In the drive of a warehouse truck, 300 of which are built a year, this gear takes the torque from the traction motor's shaft to a straight-toothed wheel of 67 teeth, module 2 and 18 mm face width, at a centre distance of 84 mm. The shaft is 16 mm across with a 5 mm parallel key, and offers a seat 21 mm long between a shoulder and a circlip; the big wheel is level with the circlip end. The motor gives 5.6 N m at 2,550 rpm, and a brake on the same shaft holds with 16 N m; the gears run in an oil-filled case.

An 84 mm centre distance at module 2 means 84 teeth in all, so the pinion gets 17. That is also about the fewest a 20 degree tooth allows without undercutting.

The brake is the worst case: 16 N m on a 17 mm pitch radius is 941 N. Over 18 mm of shared face the tooth root sees about 941 / (18 × 2 × 0.30) = 87 MPa. Strength is easy, but a small fast gear wears, so I take 16MnCr5, which can be given a hard case over a tough core.

The blank is turned, hobbed and broached. It is 21 mm long and fills the seat, so shoulder and circlip locate it without a spacer. The keyway lies under a tooth, where the rim is thickest. Each tooth is 0.1 mm thin for backlash, and the bore has 0.5 mm chamfers.

CAD program (build123d, mm):

```python
"""Motor pinion."""

from math import acos, cos, pi, radians, sin, tan
from build123d import *

SIDES = (-1, 1)
SPUR_M = 2
SPUR_TEETH = (17, 67)
BACKLASH = 0.1
SPUR_W = 18
KEYWAY = {16: (5, 10.3), 20: (6, 12.8)}  # DIN 6885, by shaft: width, depth from the axis


def path_edges(corners, closed):
    """Lines through corners (u, v) or (u, v, radius), with a tangent arc at each radius."""
    points, turns = [Vector(*c[:2]) for c in corners], []
    for k, (corner, p) in enumerate(zip(corners, points)):
        if len(corner) < 3 or not corner[2]:
            turns.append((p,))
            continue
        a, b = (points[k - 1] - p).normalized(), (points[(k + 1) % len(points)] - p).normalized()
        half, r = acos(a.dot(b)) / 2, corner[2]
        turns.append((p + a * (r / tan(half)), p + (a + b).normalized() * (r / sin(half) - r), p + b * (r / tan(half))))
    edges = []
    for k, turn in enumerate(turns):
        if len(turn) == 3:
            edges.append(Edge.make_three_point_arc(*turn))
        onward = turns[(k + 1) % len(turns)][0]
        if (closed or k < len(turns) - 1) and (onward - turn[-1]).length > 1e-6:
            edges.append(Edge.make_line(turn[-1], onward))
    return edges


def outline(*corners):
    face = Face(Wire(path_edges(corners, True)))
    return Sketch([face if face.normal_at().Z > 0 else -face])


def rect(u0, u1, v0, v1, r=0):
    return outline((u0, v0, r), (u1, v0, r), (u1, v1, r), (u0, v1, r))


def section(*corners):
    """Half section of a round piece about z, from corners (diameter, z) or (diameter, z, chamfer)."""
    points, out = [Vector(c[0] / 2, c[1]) for c in corners], []
    for k, (corner, p) in enumerate(zip(corners, points)):
        near = (points[k - 1], points[(k + 1) % len(points)])
        out += [p + (q - p).normalized() * corner[2] for q in near] if len(corner) > 2 else [p]
    return Plane.XZ * outline(*[(p.X, p.Y) for p in out])


def window(sketch, reach=3000):
    extrude(sketch, reach, both=True, mode=Mode.SUBTRACT)


def gear_outline(module, teeth):
    """Involute teeth of 20 degrees, the first on +x."""
    pitch, angle = module * teeth / 2, radians(20)
    base, tip, root = pitch * cos(angle), pitch + module, pitch - 1.25 * module

    def half_tooth(r):
        roll = acos(min(base / r, 1))
        return (pi * module / 2 - BACKLASH) / (2 * pitch) + tan(angle) - angle - tan(roll) + roll

    def point(r, turn):
        return Vector(r * cos(turn), r * sin(turn))

    start, edges = max(base, root), []
    radii = (start, (start + tip) / 2, tip)
    for k in range(teeth):
        middle = 2 * pi * k / teeth
        for side in SIDES:
            edges.append(Edge.make_three_point_arc(*[point(r, middle + side * half_tooth(r)) for r in radii]))
            if start > root:
                edges.append(Edge.make_line(*[point(r, middle + side * half_tooth(start)) for r in (root, start)]))
        edges.append(Edge.make_three_point_arc(*[point(tip, middle + side * half_tooth(tip)) for side in (-1, 0, 1)]))
        edges.append(Edge.make_line(point(root, middle + half_tooth(start)), point(root, middle + 2 * pi / teeth - half_tooth(start))))
    face = Face(Wire.combine(edges)[0])
    return face if face.normal_at().Z > 0 else -face


module = SPUR_M
teeth = SPUR_TEETH[0]
width = SPUR_W + 3
bore = 16

key, depth = KEYWAY[bore]
with BuildPart() as gear:
    extrude(gear_outline(module, teeth), width)
    revolve(section((0, 0), (bore + 1, 0), (bore, 0.5), (bore, width - 0.5), (bore + 1, width), (0, width)), mode=Mode.SUBTRACT)
    window(rect(0, depth, -key / 2, key / 2))

result = gear.part
```
